Design the housing that joins a strain-wave reducer to the cover of a solar-wing drive and carries the pinion shaft's main bearing.

Datum: the cover's outer face; distances run toward the motor.
- Cover: 6 mm thick, bore 31 mm, three countersunk M3 x 12 screws on a 24 mm radius at 72°, 180° and 288°.
- Bearing: 25 x 37 x 7 mm, from 2 to 9 mm, pressed in from the motor side. The 25 mm shaft runs on into the cover.
- Reducer ring: 50 mm across, 6 mm thick, seated at 30.5 mm. Six M3 x 20 screws on a 44 mm circle pass 15 mm of ring, spacer and motor flange. The spacer is also 50 mm across.
- The reducer's turning cup, 35.3 mm across, lies between ring and bearing.
- Loads: 7.8 N m of reaction, and about 260 N across the bearing.
- A neighbouring housing leaves a radius of 47 mm.
- Two a year.

The reducer only runs well if its ring and the pinion bearing share one axis. So both seats are stepped bores that open toward the motor, and a lathe cuts them in one chucking. At two a year, turning from 6061 bar needs no tooling.

The ring's bore is 50.02 mm and runs 8.5 mm deep, so it also centres the first 2.5 mm of the spacer. Then comes a 38 mm bore, which clears the cup by 1.3 mm all round. The bearing seat is 36.98 mm for a light press, with a lip in front as its stop.

A spigot of 30.96 mm centres the housing in the cover. The outside is 56 mm, which leaves 2.5 mm of metal outside the cover screws' threads.

The threads have an easy time: 7.8 N m over three screws at 24 mm is 108 N each, and over six at 22 mm it is 59 N.

The model, in OpenSCAD:

```openscad
// Gearhead. The cover's outer face lies at z = -96, and the motor is toward -z.

$fn = 96;
eps = 0.01;

COVER_IN = -90;
COVER_OUT = -96;
PINION_BEARING_Z = -105;
SPLINE_Z = -126.5;
WAVE_OD = 50;
WAVE_PCD = 44;
GEARHEAD_SCREWS = [for (a = [72, 180, 288]) [24 * cos(a), 24 * sin(a)]];
PRESS = 0.01;
PITCH = 0.5;  // M3

function circle_of(r, count, start = 0) =
    [for (k = [0 : count - 1]) [r * cos(start + 360 * k / count), r * sin(start + 360 * k / count)]];

function level(points, z) = [for (p = points) [p[0], p[1], z]];

// Corners of a turned section from rows of [r, z], or [r, z, chamfer].
function chamfered(rows) = [
    for (i = [0 : len(rows) - 1])
        let (n = len(rows), row = rows[i], p = [row[0], row[1]])
        each len(row) == 2 ? [p] : [
            for (j = [i + n - 1, i + 1])
                let (other = rows[j % n], d = [other[0], other[1]] - p)
                p + d * row[2] / norm(d)
        ]
];

// Blind holes from the points, into the part; along is 1 for +z and -1 for -z.
module drill(d, points, along, depth) {
    for (p = points)
        translate(p)
            translate([0, 0, along > 0 ? -eps : -depth])
                cylinder(d = d, h = depth + eps);
}

// Blind threads, drilled three pitches deeper.
module tap(d, points, along, depth) {
    drill(d, points, along, depth);
    drill(d - PITCH, points, along, depth + 3 * PITCH);
}

GEARHEAD = [
    [13, COVER_IN],
    [15.48, COVER_IN, 0.5],
    [15.48, COVER_OUT],
    [28, COVER_OUT, 0.5],
    [28, SPLINE_Z - 8.5, 0.5],
    [WAVE_OD / 2 + 0.01, SPLINE_Z - 8.5, 0.5],
    [WAVE_OD / 2 + 0.01, SPLINE_Z],
    [19, SPLINE_Z],
    [19, PINION_BEARING_Z],
    [18.5 - PRESS, PINION_BEARING_Z, 0.3],
    [18.5 - PRESS, PINION_BEARING_Z + 7],
    [16.5, PINION_BEARING_Z + 7],
    [16.5, PINION_BEARING_Z + 8],
    [13, PINION_BEARING_Z + 8]
];
SPLINE_SCREWS = circle_of(WAVE_PCD / 2, 6);

module housing() {
    difference() {
        rotate_extrude($fn = 192)
            polygon(chamfered(GEARHEAD));
        tap(3, level(GEARHEAD_SCREWS, COVER_OUT), -1, 8);
        tap(3, level(SPLINE_SCREWS, SPLINE_Z), 1, 7);
    }
}

housing();
```
